A safety scanner stands at a body corner of a vehicle, and this shelf carries it. Someone will step on it one day, so take 500 N at the scanner's axis.

Use that axis as datum, with x along the body panel toward the corner and y outward. The scanner's foot is 90 mm in diameter and has two M5 threads underneath at x = ±25 mm. The shelf joins an upright plate whose outer face is at y = −16 mm and which spans x = −117 to −66 mm. The panel's outer face is at y = −22 mm and the panel ends at x = −81 mm. 

The scanner should not be the first thing that a passing pallet hits. Outdoors; 40 a year.

The shelf is a flat 8 mm plate of S235, cut by laser, drilled and easy to weld.

Its main shape is a disc of 128 mm round the axis. It stands 19 mm proud of the scanner's foot, so a pallet meets steel first. The disc is cut straight 40 mm behind the axis.

An arm 46 mm wide runs from the disc to x = −91 mm. Its straight edge at y = −16 mm lies on the upright plate over 25 mm and stays 6 mm clear of the panel. This short joint is the weak spot, and it sets the plate's thickness: with a lever of 78 mm the 500 N twist its 25 × 8 mm section with about 90 MPa of shear, while S235 yields at 136. In a 6 mm plate the shear would be about 150 MPa, and it would spring back only up to about 400 N. The extra 2 mm go upward from the same underside, and lift the scanner by as much. The scanner's screws must be M5 × 16, to reach 8 mm into its foot.

Two 5.5 mm holes let the scanner's screws in from below.

CAD program (CadQuery, mm):

```python
"""Scanner shelf."""

import cadquery as cq

SCANNER_S = 262
SCANNER_OUT = 22
NOTCH_S = 181
GUARD_T = 6  # the upright plate
SHELF_T = 8  # at 6 the joint would yield under a foot
SCANNER_SCREWS = [(-25, 0), (25, 0)]


def block(x0, x1, y0, y1, z0, z1):
    return cq.Workplane("XY", origin=(x0, y0, z0)).box(x1 - x0, y1 - y0, z1 - z0, centered=False)


def guard_plate():
    """Round the scanner; x runs along the body panel toward the corner and y outward."""
    return (
        cq.Workplane("XY")
        .circle(128 / 2)
        .extrude(SHELF_T)
        .union(block(NOTCH_S - SCANNER_S - 10, 0, GUARD_T - SCANNER_OUT, 30, 0, SHELF_T))
        .cut(block(-100, 100, -80, -40, 0, SHELF_T))
    )


result = guard_plate().cut(
    cq.Workplane("XY").pushPoints(SCANNER_SCREWS).circle(5.5 / 2).extrude(SHELF_T)
)
```
